The pendulum of a ball robot needs a floor that everything else on it is fixed to. Weight is welcome here, as the low pendulum drives the ball.

Origin: the floor's centre, with its underside 122 mm below the ball's centre.
- Two hangers stand on top, with feet 74 × 8 mm centred at y ±79 and M3 threads at x ±32.
- Four board standoffs with M3 studs 4 mm long: x ±37, y ±45.
- Two uprights with feet 17 × 6 mm at x ±42, y −66, each with M3 threads 4.5 mm to either side of its middle.
- From below, four M4 screws at x ±22, y ±72.5 hold the battery box, 1.05 kg in all. A foam pad presses on the underside between them.

Rollers pass 160 mm from the ball's centre. Bumps reach 7 g. We build two robots a year, for dry rooms.

Because weight helps, I use 4 mm stainless 304 cut by laser. The plate weighs about 0.45 kg. The same plate in aluminium would weigh 0.15 kg and take driving torque away. Stainless also needs no coating.

The thickness suits the threads: the standoffs' 4 mm studs fill it exactly, and the M4 screws engage over 3.5 mm, nearly one diameter. In a bump the battery box pulls with 1.05 × 9.81 × 7 = 72 N over four screws. They sit only 6.5 mm from the hangers' centre lines, so the plate is hardly bent.

The outline is 84 × 168 mm, which covers the hangers' feet. It widens to 104 mm only under the uprights. Its farthest corner is about 153 mm from the ball's centre, inside the rollers' path.

The screws into hangers and uprights come from below and are countersunk, so the underside stays flat for the foam and the battery box.

The part in FreeCAD (millimetres):

```python
"""Base plate."""

import FreeCAD as App
import Part
from FreeCAD import Vector

CLEAR = {2.5: 2.9, 3: 3.4, 4: 4.5}  # ISO 273 medium
SUNK_HEAD = {2.5: 5.6, 3: 6.72}  # ISO 10642
PIVOT_Y = 65
WHEEL_Z = 6
WHEEL_T = 4
BASE_T = 4
BASE_W = 104
BASE_L = 168
ROD_X = 22
ROD_Y = 72.5
HANGER_Y = PIVOT_Y + WHEEL_Z + WHEEL_T
HANGER_T = 8
BASE_SCREW_X = 32  # into the hangers' feet
UPRIGHT_X = 42
UPRIGHT_Y = -66
UPRIGHT_T = 6
UPRIGHT_SCREW = 4.5
STACK = (84, 100)
STACK_HOLES = (74, 90)


def corners(width, length):
    return [(i * width / 2, j * length / 2) for j in (-1, 1) for i in (-1, 1)]


RODS = corners(2 * ROD_X, 2 * ROD_Y)
BASE_SCREWS = corners(2 * BASE_SCREW_X, 2 * HANGER_Y + HANGER_T)
UPRIGHT_FEET = [(x + dx, UPRIGHT_Y) for x in (-UPRIGHT_X, UPRIGHT_X) for dx in (-UPRIGHT_SCREW, UPRIGHT_SCREW)]


def rounded_plate(width, length, radius, y=0):
    plate = Part.makeBox(width, length, BASE_T, Vector(-width / 2, y - length / 2, 0))
    upright_edges = [e for e in plate.Edges if e.BoundBox.ZLength > BASE_T / 2]
    return plate.makeFillet(radius, upright_edges)


def base_outline():
    """As wide as the stack, and wider under the uprights."""
    plan = rounded_plate(STACK[0], BASE_L, 3)
    feet = rounded_plate(BASE_W, 3 * UPRIGHT_T, 3, UPRIGHT_Y)
    return plan.fuse(feet).removeSplitter()


base = base_outline()
holes = []
for places, d in ((RODS, 4), (corners(*STACK_HOLES), 3)):
    for x, y in places:
        holes.append(Part.makeCylinder(d / 2, BASE_T + 2, Vector(x, y, -1)))

# Countersunk from below, at 90 degrees
clear_r = CLEAR[3] / 2
head_r = SUNK_HEAD[3] / 2
for x, y in BASE_SCREWS + UPRIGHT_FEET:
    holes.append(Part.makeCylinder(clear_r, BASE_T + 2, Vector(x, y, -1)))
    holes.append(Part.makeCone(head_r, clear_r, head_r - clear_r, Vector(x, y, 0)))

result = base.cut(holes).removeSplitter()
Part.show(result)
```
